A mulcher's engine stands under a guard made of two hoops. This part ties the hoops together across the top, and two are used per machine.

- The hoops' top runs are parallel round tubes of 32 mm outside diameter, level with each other. Their axes are 712 mm apart.
- The part meets both tubes at right angles, with its axis in the plane of theirs.
- The engine rocks below. Its nearest point passes 40 mm from the part's axis.
- Branches or a hand may load it at mid-span with 500 N from any side.
- It lives outdoors, in rain and engine vibration.
- 600 a year.

A load from any side suits a round tube. I take 30 x 2 mm S235: 500 N at the middle of a 680 mm span gives 85 N m, and 85,000 / 1,155 mm³ is 74 MPa. Its 15 mm radius leaves 25 mm to the engine.

The tube is slightly thinner than the 32 mm hoops, so each end can be coped to wrap its mate and be welded all round. A full cope would end in thin tips that burn away under the torch. I therefore saw the tube to 696.5 mm first, which cuts the tips off, and then cope both ends to a 16 mm radius. Sawing and coping need no special tool, and the part is powder coated after welding.

CAD program (CadQuery, mm):

```python
"""Cage rail."""

import math
import cadquery as cq

CAGE_D = 32
CAGE_WALL = 2
CAGE_Y = 356
CAGE_RAIL_D = 30


def cope_depth(d, mate):
    """How far short of its mate's axis a coped tube is sawn."""
    return math.sqrt((mate / 2) ** 2 - (d / 2 - 1) ** 2)


d = CAGE_RAIL_D
wall = CAGE_WALL
half = CAGE_Y
mate = CAGE_D

tube = (
    cq.Workplane("YZ")
    .circle(d / 2)
    .circle(d / 2 - wall)
    .extrude(half - cope_depth(d, mate), both=True)
)
mates = (
    cq.Workplane("XY")
    .pushPoints([(-half, 0), (half, 0)])
    .cylinder(2 * d, mate / 2)
)

result = tube.cut(mates)
```
